Needed: the tube end for both ports of a vacuum angle valve, one design for inlet and outlet. That makes 400 a year.

Its outer end is a KF16 flange to ISO 2861, whose face is the datum. The clamp behind the flange has a bore of 22.5 mm. The stainless valve body starts 20 mm from the datum; its wall is 3 mm thick and has an 18 mm opening. At the inlet that wall is flat, at the outlet it is the side of a cylinder 40 mm across. The joint must be vacuum tight. Keep a clear bore of 16 mm throughout.

At the inlet, the inner end is also the valve's seat. It lies 25 mm from the datum, 2 mm above the body's floor. A flat rubber disc of 21 mm, 60 Shore A, is pressed on it by a 20 N spring and must seal, also with air at the inlet and vacuum in the body. The bellows behind the poppet, 18.5 mm in mean diameter, is open to the atmosphere inside.

At the outlet, the valve's axis is 40 mm from the datum, and a 25 mm poppet moves along it. Stay 1 mm clear of that.

The valve works down to 1 Pa, with air, argon, nitrogen and oxygen.

Flange, tube and seat share one axis, so I turn them from one bar of stainless steel 304. It can be brazed into the body in a vacuum furnace.

Behind the 30 mm flange the tube is 19 mm across, which passes the clamp's bore and leaves a 1.5 mm wall round the 16 mm bore. At 20 mm it steps down to a spigot of 17.9 mm, which leaves 0.05 mm all round for the braze. The step rests against the body, so at the inlet it sets the seat square and at its height without a jig.

The spigot is 5 mm long, 3 for the wall and 2 for the raised seat. At the outlet it ends 15 mm from the valve's axis, 2.5 mm clear of the poppet. The round body falls away from the step there, so the step touches it at only two opposite points, and a jig must hold the stub square for brazing. At its sides the spigot still laps the wall by 2.2 mm.

The end is bevelled to a land 0.3 mm wide. There 20 N gives 20 / (3.14 x 16.3 x 0.3) = 1.3 MPa on the rubber. The full end, 0.95 mm wide, would give only 0.4. Air at the inlet pushes the disc off with up to 21 N when the body is pumped, but the atmosphere in the bellows then presses it on with 27, so the land never gets less than the spring's 20.

CAD program (build123d, mm):

```python
"""Valve stub. Its end is bevelled to a narrow land, which at the inlet is the valve's seat; its shoulder, resting against the body, sets that square and to its height."""

import math
from build123d import *

KF_D = 30
KF_RIM = 3
KF_RECESS = 17.2
KF_RECESS_DEPTH = 2.5
KF_TAPER = 15
KF_LEG = 40
KF_TUBE, KF_BORE = 19, 16
KF_ROOT = KF_RIM + (KF_D - KF_TUBE) / 2 * math.tan(math.radians(KF_TAPER))
VALVE_SEAT = 25
SEAT_LAND = 0.3
VALVE_D = 40
VALVE_SOCKET = 18
VALVE_FOOT = KF_LEG - VALVE_D / 2
BRAZE_PLAY = 0.1


def turned(*points, place=Location(), mode=Mode.ADD):
    """Revolves an outline of (diameter, z) about the z of place."""
    with BuildSketch(Plane(place * Plane.XZ.location)) as section:
        Polygon(*[(d / 2, z) for d, z in points], align=None)
    revolve(section.sketch, Axis(place), mode=mode)


def kf_flange(length, place=Location()):
    """A KF16 flange (ISO 2861) with its face at z = 0 and its tube behind it."""
    turned((KF_RECESS, 0), (KF_D, 0), (KF_D, -KF_RIM), (KF_TUBE, -KF_ROOT), (KF_TUBE, -length), (KF_BORE, -length),
           (KF_BORE, -KF_RECESS_DEPTH), (KF_RECESS, -KF_RECESS_DEPTH), place=place)


def neck(d, width, z):
    """A turned groove from z upward."""
    turned((d, z), (2 * d, z), (2 * d, z + width), (d, z + width), mode=Mode.SUBTRACT)


spigot = VALVE_SOCKET - BRAZE_PLAY
with BuildPart() as stub:
    kf_flange(VALVE_SEAT)
    neck(spigot, VALVE_SEAT - VALVE_FOOT, -VALVE_SEAT)
    chamfer(stub.faces().sort_by(Axis.Z)[0].outer_wire().edges(), (spigot - KF_BORE) / 2 - SEAT_LAND)

result = stub.part
```
